Design the fixed shaft on which a reel of cover tape turns, braked between two felts, in a tape packing machine. Measure from the front face of the standoff that holds the shaft.

1. The standoff is 19.05 mm round, with an M10 thread 18 mm deep.
2. A back flange, 11 mm bore, lies from 0 to 8 mm. It must sit firmly against the standoff.
3. The reel, 12.85 mm bore, turns between 9 and 24.5 mm, with a 1 mm felt on each side.
4. A clutch flange, 12.8 mm bore, lies from 25.5 to 47.5 mm and must not turn. Its 4 mm pin, at 37.5 mm, ends 4.5 mm from the axis.
5. A 22 N spring presses on that flange. An M12 knob sets it, from 59.5 to 79.5 mm, and an M12 ring locks the knob, up to 91.5 mm.
6. For a new roll, everything in front of the back flange comes off forward by hand.
7. A 100 N sideways push by hand on the tip, 151 mm out, must not bend the shaft for good.
8. We build 40 a year.

The hand push decides the material. The shaft ends 151 mm from the standoff, and its weakest section is the 7.9 mm neck where the M10 thread runs out, 2.5 mm inside. There the push gives 100 x 153.5 / (π x 7.9³ / 32) = 317 MPa. Annealed free-machining stainless would yield; 17-4PH bar, bought aged, does not.

It is turned from 12.7 mm bright bar, whose skin stays as the bearing surface for reel and clutch flange.

- **Back flange:** pressed on an 11.03 mm seat against the shoulder of the bar. The seat stops 0.5 mm short of the standoff, so tightening the M10 thread clamps the flange and not the shaft's own step.
- **Keyway:** 4.1 mm wide, its floor 4.2 mm from the axis, which clears the pin by 0.3 mm. It keeps the turning reel from dragging the clutch flange and knob round. It runs out through the M12 thread to the tip, so flange and pin slide straight off.

The model, in CadQuery:

```python
"""Cover shaft. z runs toward the tip from the reel's back face; the standoff's front face, the brief's datum, lies at z = -9 (NOSE_Z)."""

import cadquery as cq

PITCH = {3: 0.5, 4: 0.7, 5: 0.8, 6: 1, 8: 1.25, 10: 1.5, 12: 1.75, 16: 2}
BEARING_W = 8
BRIGHT_BAR = 12.7  # shafts, arbors and guide pins keep the skin of the stock
ARBOR_D, ARBOR_L, FLANGE_SEAT_D = BRIGHT_BAR, 42, 11  # EIA-481 reel arbor
KNOB_THREAD = 12
CLUTCH_PIN_D = 4
KEYWAY_FLOOR = 4.2
COVER_STUD_L = 16
FELT_T = 1
SPINDLE_BEARINGS_Z = (-17, -30)
NOSE_Z = SPINDLE_BEARINGS_Z[0] + BEARING_W
COVER_TIP = 142


def relief(m, shoulder):
    """The step of a turned piece in which a thread runs out."""
    return round(m - 1.4 * PITCH[m], 1), shoulder + 2 * PITCH[m]


start = NOSE_Z - COVER_STUD_L
run_out = NOSE_Z - 2 * PITCH[10] + 0.5
stud_relief_d, seat_z = relief(10, run_out)
knob_relief_d, thread_z = relief(KNOB_THREAD, ARBOR_L)
seat_r = (FLANGE_SEAT_D + 0.03) / 2
edge = 1
lead_in = 0.3

# An outline of (radius, z), turned about z
shaft = (
    cq.Workplane("XZ")
    .polyline([
        (0, start),
        (10 / 2 - edge, start),
        (10 / 2, start + edge),
        (10 / 2, run_out),
        (stud_relief_d / 2, run_out),
        (stud_relief_d / 2, seat_z),
        # Flange seat, with a chamfer over which the hub goes on
        (seat_r - lead_in, seat_z),
        (seat_r, seat_z + lead_in),
        (seat_r, -FELT_T),
        # EIA-481 arbor
        (ARBOR_D / 2, -FELT_T),
        (ARBOR_D / 2, ARBOR_L),
        # Thread for the knob
        (knob_relief_d / 2, ARBOR_L),
        (knob_relief_d / 2, thread_z),
        (KNOB_THREAD / 2, thread_z),
        (KNOB_THREAD / 2, COVER_TIP - edge),
        (KNOB_THREAD / 2 - edge, COVER_TIP),
        (0, COVER_TIP),
    ])
    .close()
    .revolve(360, (0, 0), (0, 1))
)

# Open to the tip, so that the clutch flange and its pin slide off for a change of reels.
keyway_w = CLUTCH_PIN_D + 0.1
keyway = (
    cq.Workplane("XZ", origin=(0, -KEYWAY_FLOOR, COVER_TIP))
    .slot2D(2 * (COVER_TIP - 22) + keyway_w, keyway_w, 90)
    .extrude(ARBOR_D)
)

result = shaft.cut(keyway)
```
